Please design the piece that holds the base motor of a robot arm and lets its belt be tightened. Take the motor's axis as origin, with x toward the driven pulley. The motor stands shaft down. Its 80 mm square flange has a 70 mm pilot, 3 mm high, and four M5 threads on a 90 mm circle at 45° to x.

The flange lies flush with the underside of an aluminium deck, in an opening 86 mm wide across x. The deck has M5 threads, 9 mm deep, at (±30, ±52). Your room is a recess from x = −45 to +57 and y = ±61, with 10.5 mm corner radii. The pulley's rim starts 16.5 mm below the deck. The belt needs 3 mm of adjustment along x and pulls with up to about 250 N, 25.5 mm below the flange. It's dry inside the base. We build 300 a year.

The plate has to bridge the gap between motor flange and deck and slide 3 mm. Everything lies in one plane, so a flat laser-cut blank of S235 does it, zinc plated, with no tool to pay for.

It is 86 × 120 mm and 6 mm thick. With 5 mm screw heads it ends 11 mm below the deck, clear of the pulley at 16.5 mm. The 70.3 mm hole centres the motor by its pilot, and four 5.5 mm holes take its screws.

The deck screws pass through slots 5.5 mm wide and 8.5 mm long, which give the 3 mm of travel. Four M5 screws at about 8 kN each, with 0.15 friction, hold 4.8 kN against the belt's 250 N, so the plate needs no separate lock. At the far end of its travel the edge is at x = −44.5, still inside the recess. The corners have a 10 mm radius.

CAD program (CadQuery, mm):

```python
"""J1 motor plate."""

import cadquery as cq

CLEAR = {2.5: 2.9, 3: 3.4, 4: 4.5, 5: 5.5, 6: 6.6}

# motor
pilot, pcd, motor_m = 70, 90, 5

# plate
length, width, corner, thick = 86, 120, 10, 6
screw_x, screw_y, plate_m, twist = 30, 52, 5, 0

TENSION = 3  # travel in the slots that tighten a belt

result = (
    cq.Workplane("XY")
    .rect(length, width)
    .extrude(thick)
    .edges("|Z")
    .fillet(corner)
    .faces(">Z")
    .workplane(origin=(0, 0, thick))
    .hole(pilot + 0.3)
    .faces(">Z")
    .workplane(origin=(0, 0, thick))
    .polarArray(pcd / 2, 45 + twist, 360, 4)
    .hole(CLEAR[motor_m])
    .faces(">Z")
    .workplane(origin=(0, 0, thick))
    .rarray(2 * screw_x, 2 * screw_y, 2, 2)
    .slot2D(TENSION + CLEAR[plate_m], CLEAR[plate_m])
    .cutThruAll()
)
```
